Two jobs for one piece at the top of an outdoor fuse cutout: guide the swinging fuse holder into its contact, and give a portable load-break tool something to hang on.

It is fixed to the inward face of an upright steel plate, 17.5 mm wide. Take the centre of the piece's back, behind the plate, as datum. The holder swings in from outside; when shut, its round ferrule, 32 mm across, has its axis 31 mm outward. It must be centred there within 2 mm, and it needs a wider way in.

The tool pulls down with up to 200 N, possibly all on one side, as far as 65 mm outward. It must not slide off the end.

The finished piece stands in rain and ice. We need 20,000 a year.

One round rod can do both jobs, so I bend the hook from 9.5 mm S235, weld it to the plate and galvanise it afterwards. With 200 N on one prong at 65 mm, the moment is 13.0 N m and the stress 153 MPa. An 8 mm rod would see 259 MPa and yield.

The back is straight for about 18 mm, enough for the plate's 17.5 mm, and then both legs turn outward. They spread from about 42 mm between centres past the back bends to 48 where the front bends begin. At the ferrule's axis this leaves about 35.5 mm clear, or under 2 mm a side, while the front bends widen the entrance from about 38 mm to over 50.

The legs fall about 6 mm towards the front. Their ends then turn up by about 29 mm and out to 86 mm between centres, so a tool hung on a prong meets a rising horn before it can slide off.

CAD program (CadQuery, mm):

```python
"""Hook."""

import math

import cadquery as cq

HOOK_D = 9.525
HOOK_RADII = (12, 17)
HOOK = [(0, 20, 0), (-74, 26, -9), (-59, 43, 23)]  # one leg as (x, y, z) from the weld
HOOK_PATH = [cq.Vector(*p) for p in [*reversed(HOOK), *[(x, -y, z) for x, y, z in HOOK]]]


def fillet_polyline(points, radii):
    """A wire through the points, with an arc at each inner corner."""
    edges = []
    start = points[0]
    for before, corner, after, radius in zip(points, points[1:], points[2:], radii):
        u = (before - corner).normalized()
        v = (after - corner).normalized()
        half = u.getAngle(v) / 2
        setback = radius / math.tan(half)
        arc_start = corner + u * setback
        arc_mid = corner + (u + v).normalized() * (radius / math.sin(half) - radius)
        arc_end = corner + v * setback
        edges.append(cq.Edge.makeLine(start, arc_start))
        edges.append(cq.Edge.makeThreePointArc(arc_start, arc_mid, arc_end))
        start = arc_end
    edges.append(cq.Edge.makeLine(start, points[-1]))
    return cq.Wire.assembleEdges(edges)


path = fillet_polyline(HOOK_PATH, [*reversed(HOOK_RADII), *HOOK_RADII])

hook = (
    cq.Workplane(cq.Plane(origin=HOOK_PATH[0], normal=HOOK_PATH[1] - HOOK_PATH[0]))
    .circle(HOOK_D / 2)
    .sweep(path)
)

result = hook
```
